A satellite receiver with a compass sits in a small pod on top of a drone. The pod's base exists; design its lid.

Datum: the centre of the parting plane, z up.

- The base's outline there is 66 × 58 mm with 20 mm corners, and the lid should continue it flush.
- A lip on the base, 1.5 mm thick, rises 4 mm above the plane. Its outer face is 2.2 mm inside the outline.
- The receiver is 40 × 40 mm, centred, and its top is at z = 6.
- Two 2.9 mm tapping screws come up from below at x = ±25.5, y = 0, and reach z = 7.
- It must pass satellite signals and not disturb the compass.
- Rain runs off; sun and knocks in handling.
- 60 a year.

Signals and compass rule out metal, and 60 a year rules out a mould, so the lid is printed in PA12 and painted.

It is a shell with a 2 mm wall, 16 mm tall. The wall drops outside the base's lip with 0.2 mm of play a side, so rain running down the joint meets the lip before it gets in. The top edge is rounded to 10 mm, which sheds water and leaves no corner to catch. The inner ceiling is at z = 14, which leaves 8 mm above the receiver.

Two bosses of 6.5 mm take the screws from below, so the top has no holes. They run up to the ceiling and merge with its rounded edge. At x = ±25.5 they clear the receiver by 2.2 mm and the lip by about 0.5 mm. The pilots are 2.3 mm and 9 mm deep, 2 mm more than the screws reach.

CAD program (build123d, mm):

```python
"""Pod cap. Here z = 0 is the underside of the pod's base, so the parting plane lies at z = 24."""

from build123d import *

TAPPING_PILOT = 2.3
POD_W = 66
POD_L = 58
POD_H = 40
POD_CORNER = 20
POD_CHIN = 16
POD_BROW = 10
POD_SPLIT = 24
POD_WALL = 2
POD_SCREWS = [(-25.5, 0), (25.5, 0)]
COVER_BOSS_D = 6.5
UP = (Align.CENTER, Align.CENTER, Align.MIN)
CUT = Mode.SUBTRACT


def pod_body(inset):
    with BuildPart() as pod:
        with BuildSketch(Plane.XY.offset(inset)):
            RectangleRounded(POD_W - 2 * inset, POD_L - 2 * inset, POD_CORNER - inset)
        extrude(amount=POD_H - 2 * inset)
        fillet(pod.edges().group_by(Axis.Z)[-1], POD_BROW - inset)
        fillet(pod.edges().group_by(Axis.Z)[0], POD_CHIN - inset)
    return pod.part


with BuildPart() as cap:
    add(pod_body(0))
    split(bisect_by=Plane.XY.offset(POD_SPLIT), keep=Keep.TOP)
    add(pod_body(POD_WALL), mode=CUT)
    with Locations(*[(x, y, POD_SPLIT) for x, y in POD_SCREWS]):
        Cylinder(COVER_BOSS_D / 2, POD_H - POD_SPLIT, align=UP)
        Cylinder(TAPPING_PILOT / 2, 9, align=UP, mode=CUT)
    add(pod_body(0), mode=Mode.INTERSECT)

result = cap.part
```
